- Job: pass a lock nut's clamping force to the inner ring of a bearing, and shield the opening around it
- Journal: 6 mm, turning at up to 2,000 rpm
- Inner ring: 9.6 mm outside, its face is the datum
- Fixed sleeve around it: 13.5 mm opening, its front face 1 mm beyond the datum; no contact allowed
- The journal's thread, M6 x 0.75, starts 0.2 mm and ends 8.3 mm beyond the datum, and the nut is 6 mm long with a 15.2 mm face
- Clamping force 1.7 kN; the two end faces must be parallel, or the journal is bent
- Lightly dusty, dry air
- 500 pieces a year

Thread and nut leave 8.3 - 6 = 2.3 mm for this ring; it takes 1.8. A hub of 9.5 mm suits the inner ring's 9.6. Even 0.1 mm off centre it overhangs by only 0.05, and the seal lies 0.3 mm behind the datum, so it can't touch the seal or the outer ring. At 1.7 kN it presses with about 47 MPa.

The rim is 15.5 across and 0.6 thick. It covers the sleeve's 13.5 opening and runs 0.2 mm in front of it, a gap seal without friction.

It is turned from stainless 303, which stays clean without a coating that would upset the faces. The bore is reamed to 6.02, so it slides on over the thread's crests, 5.84 to 5.98 mm across, and stays central within 0.1 mm, with a 0.3 mm chamfer at the bearing side. Its back is ground parallel after parting off, since a tilted face would bend the journal as the nut is tightened.

The part in build123d (millimetres):

```python
"""Collar."""

from build123d import *

LEAD_IN = 0.3  # chamfer at the mouth of the bore
JOURNAL_D = 6
COLLAR_D = 15.5
COLLAR_T = 0.6
COLLAR_HUB_D = 9.5
COLLAR_L = 1.8
COLLAR_FIT = 0.02
UP = (Align.CENTER, Align.CENTER, Align.MIN)
DOWN = (Align.CENTER, Align.CENTER, Align.MAX)
UNDERSIDE = Plane((0, 0, 0), x_dir=(-1, 0, 0), z_dir=(0, 0, -1))


def bore(d, depth):
    """A plain hole down from each current location."""
    Cylinder(d / 2, depth, align=DOWN, mode=Mode.SUBTRACT)


def lead_in(d):
    """The chamfer at the mouth of a hole."""
    Cone(d / 2, d / 2 + LEAD_IN, LEAD_IN, align=DOWN, mode=Mode.SUBTRACT)


with BuildPart() as collar:
    Cylinder(COLLAR_HUB_D / 2, COLLAR_L, align=UP)
    with Locations((0, 0, COLLAR_L)):
        Cylinder(COLLAR_D / 2, COLLAR_T, align=DOWN)
    with Locations(UNDERSIDE):
        bore(JOURNAL_D + COLLAR_FIT, COLLAR_L)
        lead_in(JOURNAL_D + COLLAR_FIT)

result = collar.part
```
